When a cabinet lock is released, its lever has to swing out by 40 degrees on its own, and at the end of that swing at least 120 N mm must be left to hold it up. The spring sits on the lever's 4 mm pivot pin, in a gap 10.1 mm long. From the pin's axis, the spindle's flange lies 4.7 mm below and ends 12.3 mm out; the lever's roof lies 4.5 mm above and is unbroken to 30 mm out. Reckon with 10,000 swings and 60,000 springs a year.

A torsion spring round the pin needs no room beyond the gap. It is spring steel wire of 1.3 mm and has, with the lever folded, 6.5 turns at a mean diameter of 6.4 mm. That makes a coil 9.9 mm long and 5.1 mm inside, so the pin carries it with play.

The rate is about 200 N mm per radian, legs included. Wound by 83 degrees with the lever folded, it gives some 290 N mm; after 40 degrees of lift about 150 remain. The wire then sees 1,360 MPa folded, high but usual for drawn spring wire; the life has to be tested.

The short leg, 10.5 mm, ends on the flange. The long one, 25 mm, stays on the unbroken roof, where its length keeps the force down to about 12 N. Both are splayed by a few degrees so that their ends touch first. A wire former makes coil and legs in one go.

The part in CadQuery (millimetres):

```python
"""Lift spring, drawn as wound up under the folded lever.

It is not to be formed to this shape: free, its legs stand 83 degrees further apart,
about 89 in all, and the coil has about 6.25 turns at a mean diameter of 6.6.
"""

import cadquery as cq

LIFT_WIRE, LIFT_COIL_R, LIFT_TURNS, LIFT_PITCH = 1.3, 3.2, 6.5, 1.32
LIFT_LEGS = (10.5, 25)
LIFT_SPLAY = (4.7, 1.5)


def disc(r, origin, normal):
    return cq.Workplane(cq.Plane(origin=origin, normal=normal)).circle(r)


def lift_spring_path():
    """Lower leg, coil and upper leg, about z."""
    turns = LIFT_TURNS - sum(LIFT_SPLAY) / 360
    height = turns * LIFT_PITCH
    coil = cq.Wire.makeHelix(LIFT_PITCH, height, LIFT_COIL_R, cq.Vector(0, 0, -height / 2))

    start, end = coil.positionAt(0), coil.positionAt(1)
    start_dir, end_dir = (
        cq.Vector(t.x, t.y, 0).normalized() for t in (coil.tangentAt(0), coil.tangentAt(1))
    )
    lower = cq.Edge.makeLine(start - start_dir * LIFT_LEGS[0], start)
    upper = cq.Edge.makeLine(end, end + end_dir * LIFT_LEGS[1])
    return lower, coil, upper


def wire_along(path, frenet=False):
    section = disc(LIFT_WIRE / 2, path.positionAt(0), path.tangentAt(0))
    return section.sweep(cq.Workplane(obj=path), isFrenet=frenet)


lower, coil, upper = lift_spring_path()
spring = wire_along(coil, frenet=True).union(wire_along(lower)).union(wire_along(upper))

result = spring
```
